This small part brings the light of an LED out through the roof of a sealed sensor case. Heights are above the circuit board, LED at the centre.
- The roof's underside is at 4.0 mm. A 3.3 mm hole goes up through the roof and its rim to 5.8 mm.
- Keep a space 2 mm wide and 2.5 mm high clear over the LED.
- Liquid epoxy is poured round the part and must not reach the LED; a bead of glue at board and roof is allowed.
- The case is about 4.8 mm wide inside at the roof, and a vent hole in the board begins 2.5 mm from the centre.
- It goes in from below, before the board, and must not come out through the roof.
- The light should be seen from the side as well as from above.
- -10 to 60 °C; 40,000 a year.

Clear polycarbonate suits a small moulded light guide. The part is a round stem on a wider hollow skirt. The skirt stands on the board round the LED and keeps the resin out, with a bead of glue round its foot, since liquid epoxy would creep under a dry one. It is 4.4 mm wide at the foot, which clears the vent hole by 0.3 mm, and the hollow is 2.2 mm wide and 3 mm high.

At 4 mm the skirt ends in a shoulder under the roof. It is about 0.5 mm wider than the hole all round, so the window is trapped between roof and board. A second bead, between shoulder and roof, stops the resin from running out past the stem. The 3.1 mm stem has 0.1 mm of clearance on each side.

The top is a 0.5 mm dome, 2.5 mm across, which stands 0.25 mm above the rim so that light also leaves sideways. Skirt and hollow taper by 1° for the mould, which parts at the foot, where the gate's mark is hidden.

The part in OpenSCAD (millimetres):

```openscad
// Window. Domed light guide. Its skirt stands on the board, round the LED, and the roof holds its shoulder.

$fn = 96;

CASE_H = 10;
CASE_ROOF = 1;
ROOM_H = CASE_H - CASE_ROOF;
DRAFT = 0.5;
WINDOW_D = 3.3;
BEZEL_H = 0.8;
LENS_D = 2.5;
WINDOW_DOME = 0.5;
SKIRT_D = 4.4;
LAMP_ROOM_D = 2.2;
LAMP_ROOM_H = 3;  // keeps the resin off the LED
WINDOW_PLAY = 0.2;
BOARD_TOP = 5;

shoulder = ROOM_H - BOARD_TOP;
rim = CASE_H + BEZEL_H - BOARD_TOP - WINDOW_DOME / 2;
stem = (WINDOW_D - WINDOW_PLAY) / 2;
lean = tan(2 * DRAFT);

dome_r = (pow(LENS_D / 2, 2) + pow(WINDOW_DOME, 2)) / (2 * WINDOW_DOME);
dome_angle = asin(LENS_D / 2 / dome_r);
dome_steps = 24;

// The dome's arc, from next to the rim up to the apex
dome = [for (i = [dome_steps - 1 : -1 : 0])
    let (a = dome_angle * i / dome_steps)
    [dome_r * sin(a), rim + WINDOW_DOME - dome_r * (1 - cos(a))]];

module window() {
    rotate_extrude()
        polygon(concat(
            [
                [0, LAMP_ROOM_H],
                [LAMP_ROOM_D / 2 - lean * LAMP_ROOM_H, LAMP_ROOM_H],
                [LAMP_ROOM_D / 2, 0],
                [SKIRT_D / 2, 0],
                [SKIRT_D / 2 - lean * shoulder, shoulder],
                [stem, shoulder],
                [stem, rim],
                [LENS_D / 2, rim]
            ],
            dome
        ));
}

window();
```
